- Stops a cargo box as it is slid home into a drone, so that the catch in front can close.
- The box stands on a 25 mm square crossbar with 0.8 mm walls. Datum: the middle of the bar's underside.
- The box's plastic wall leans outward by 3.5°. At 48 mm above the datum its face is 25.8 mm behind it. Below 39 mm the wall curves away.
- The bar offers its underside, with 3.2 mm rivets at ±12 and ±36 mm along it and 8 mm to the rear.
- Loads: a steady push of 100 N, and a full 8 kg box arriving at 0.5 m/s.
- The plastic must not be dented or cut.
- One per aircraft, ten a year.

The stop has to come from under the bar, pass behind it and meet the wall. One bracket with a single bend does that. I laser-cut it from 2 mm 5052-H32 and fold the upright by 86.5°, so that it lies flat against the leaning wall and no edge digs in.

The upright's flat is 48 mm high and so reaches about 10 mm above the curve at the box's foot. It is 90 mm wide at the bend, where bending is greatest, and tapers to 40 mm at its rounded top. A 100 N push at the top, about 50 mm above the base, gives 5 N m over a modulus of 90 × 2² / 6 = 60 mm³: about 85 MPa. The base carries the same moment on to the rivets, where four 3.3 mm holes leave 76.8 mm of width and 51 mm³: about 98 MPa. The sheet yields at 160 MPa or more, so it holds.

The moving box brings 1 J, shared with the flexing tub and bar; that is to be tested. The stop's own share is small: it yields at about 160 N, after some 4 mm of flex, which is 0.3 J. Unless the tub and bar take the rest, it stays bent. Four rivets sit near the bar's rear wall, which takes their pull better than the middle of its thin underside would.

CAD program (build123d, mm):

```python
"""Box stop."""

from math import radians, sin, tan
from typing import NamedTuple
from build123d import *

TUBE = 25
SHEET = 1.5
RIVET_HOLE = 3.3
FRAME_Y = 100  # from the aircraft's middle to its rear legs
CROSSBAR_Y = FRAME_Y - TUBE
BOX_H = 140
BOX_DRAFT = 3.5
BOX_D = 216
STOP_T, STOP_W, STOP_H = 2, 90, 48
STOP_FOOT, STOP_TOP = 6, 40  # the upright tapers: height of its straight foot, width at its top
STOP_RIVETS = [(x, 8) for x in (-36, -12, 12, 36)]  # from the crossbar's middle; close to its outer wall, which takes their pull
UP = (Align.CENTER, Align.CENTER, Align.MIN)


def drill(bores):
    for bore in bores:
        with Locations(Plane(bore.at, z_dir=bore.along)):
            Cylinder(bore.d / 2, bore.depth, align=UP, mode=Mode.SUBTRACT)


def holes(d, *spots):
    with Locations(*spots):
        Circle(d / 2, mode=Mode.SUBTRACT)


class Flange(NamedTuple):
    at: tuple  # middle of the line where the bend starts
    heading: float
    angle: float  # positive folds up
    width: float
    face: Sketch  # the flat beyond the bend, x outward
    then: tuple = ()  # flanges on that flat


def tab(length, width, d=None, spots=(), radius=2):
    """A flat tab along +x with round outer corners and holes."""
    with BuildSketch() as flat:
        Rectangle(length, width, align=(Align.MIN, Align.CENTER))
        fillet(flat.vertices().group_by(Axis.X)[-1], radius)
        if spots:
            holes(d, *spots)
    return flat.sketch


def fold(flat, flanges, t):
    """Adds flanges to the flat that lies at the given place."""
    for flange in flanges:
        start = flat * Pos(*flange.at) * Rot(0, 0, flange.heading)
        hinge = Axis((0, 0, 2 * t), (0, -1, 0)) if flange.angle > 0 else Axis((0, 0, -t), (0, 1, 0))
        with BuildSketch(Plane.YZ, mode=Mode.PRIVATE) as edge:
            Rectangle(flange.width, t, align=(Align.CENTER, Align.MIN))
        revolve(start * edge.sketch, hinge.located(start), abs(flange.angle))
        beyond = start * Pos(hinge.position) * Rot(0, -flange.angle, 0) * Pos(-hinge.position)
        extrude(beyond * flange.face, t, dir=Plane(beyond).z_dir)
        fold(beyond, flange.then, t)


def folded(base, flanges, t=SHEET, bores=()):
    with BuildPart() as piece:
        extrude(base, t, dir=(0, 0, 1))
        fold(Pos(), flanges, t)
        drill(bores)
    return piece.part


def box_stop_blank():
    """Lies under the crossbar; its upright leans with the box's wall. The origin is 2 mm below the middle of the bar's underside; y points to the rear."""
    lean = 90 - BOX_DRAFT
    heel = BOX_D / 2 - (BOX_H + TUBE + STOP_T) * tan(radians(BOX_DRAFT)) + STOP_T / sin(radians(lean)) - CROSSBAR_Y - 2 * STOP_T * tan(radians(lean / 2))
    with BuildSketch() as base:
        with Locations(Pos(0, heel) * Rot(0, 0, -90)):
            add(tab(heel + TUBE / 2, STOP_W, radius=5))
        holes(RIVET_HOLE, *STOP_RIVETS)
    with BuildSketch() as upright:
        side = [(0, STOP_W / 2), (STOP_FOOT, STOP_W / 2), (STOP_H, STOP_TOP / 2)]
        Polygon(*((x, -y) for x, y in side), *side[::-1], align=None)
        fillet(upright.vertices().group_by(Axis.X)[-1], 12)
    return base.sketch, [Flange((0, heel), 90, lean, STOP_W, upright.sketch)]


result = folded(*box_stop_blank(), STOP_T)
```
